- The fixed half of the end stop for a robot's waist. A steel finger on the turning part strikes it from either side.
- Datum: the floor of a milled pocket in the iron base, facing outward. The pocket is 42.1 mm along the direction of travel, 28.1 mm high and about 6 mm deep at its struck sides, with 3.2 mm corners.
- Two M10 threads in that floor, 10.5 mm either side of the centre.
- The finger passes from 17 mm above the datum outward.
- A urethane pad, 25 × 20 × 5 mm, is glued to each struck side.
- To leave the waist its full range, block and pads stay within 30 mm of the centre on each side.
- Load: 9.8 kN from the drive; about 30 kN in a crash, centred 27 mm above the datum. The finger is meant to bend, the block is not.
- Must be replaceable from outside. 400 needed a year.

The blow should go into the pocket's sides and not into the screws, so the block is a plain rectangle, 42 × 28 mm, with 0.1 mm of play in the pocket. Its corners have a 3.5 mm radius, so they clear the pocket's 3.2 mm ones and the flats bear.

It stands 37 mm high, which gives the finger 20 mm of overlap. In a crash, 30 kN acts 21 mm above the pocket's mouth: 630 N m on about 7,170 mm³, with the screw holes taken off, is 88 MPa. C45 bar bears that without a set, so the block outlives the finger.

Two counterbores, 17 mm across and 10.5 mm deep, sink the M10 heads below the top, out of the finger's way. Flat bar milled in two set-ups gives the whole shape. With the pads on, it measures 26 mm to each side of the centre, inside the 30 allowed.

CAD program (OpenSCAD, mm):

```openscad
// Stop block.

$fn = 96;

CLEARANCE = 11;  // M10, ISO 273 medium
STOP_BLOCK = [42, 28, 37];
STOP_CORNER = 3.5;
STOP_SPOTS = [[-10.5, 0], [10.5, 0]];
SINK_D = 17;
SINK_DEPTH = 10.5;
eps = 0.01;

module rounded_rectangle(size, radius) {
    offset(r = radius)
        square([size[0] - 2 * radius, size[1] - 2 * radius], center = true);
}

// A counterbored through hole that goes in at the top face.
module counterbored_hole() {
    translate([0, 0, -eps])
        cylinder(d = CLEARANCE, h = STOP_BLOCK[2] + 2 * eps);
    translate([0, 0, STOP_BLOCK[2] - SINK_DEPTH])
        cylinder(d = SINK_D, h = SINK_DEPTH + eps);
}

difference() {
    linear_extrude(height = STOP_BLOCK[2])
        rounded_rectangle([STOP_BLOCK[0], STOP_BLOCK[1]], STOP_CORNER);
    for (spot = STOP_SPOTS)
        translate(spot)
            counterbored_hole();
}
```
